- A spindle is delivered with a ground test pin in its collet, 4 mm in diameter and 30 mm long, for checking runout. This part sets how deep the pin goes in.
- It sits on the pin with its stop face 17 mm from the pin's inner end, and must not shift when the pin is pushed home by hand.
- The stop face meets the front of the collet nut, which is 19 mm across with an 8.6 mm opening.
- At least 6 mm of pin must stay bare in front for a dial gauge.
- Handled often, near coolant.
- One per spindle, 1,500 a year.

The ring has to bridge the nut's 8.6 mm opening, so it is 11 mm across. With its 0.5 mm chamfers the flat face still reaches 10 mm and lands on the nut all round.

Its bore is 3.97 mm, 0.03 mm under the pin. Pressed on, the soft stainless gives a little at the bore and grips, with no screw to loosen or to upset the balance. A length of 5 mm keeps it square on the pin and leaves 8 mm bare for the gauge.

It is a plain turned piece of 304 bar, parted off and chamfered on both outer edges so that it is pleasant to handle and can go on either way round.

The model, in CadQuery:

```python
"""Stop ring."""

import cadquery as cq

SHRINK = 0.03
PIN_D = 4
STOP_D = 11
STOP_L = 5

result = (
    cq.Workplane("XY")
    .circle(STOP_D / 2)
    .extrude(STOP_L)
    .faces("<Z or >Z")
    .chamfer(0.5)
    .faces(">Z")
    .workplane()
    .hole(PIN_D - SHRINK)
)
```
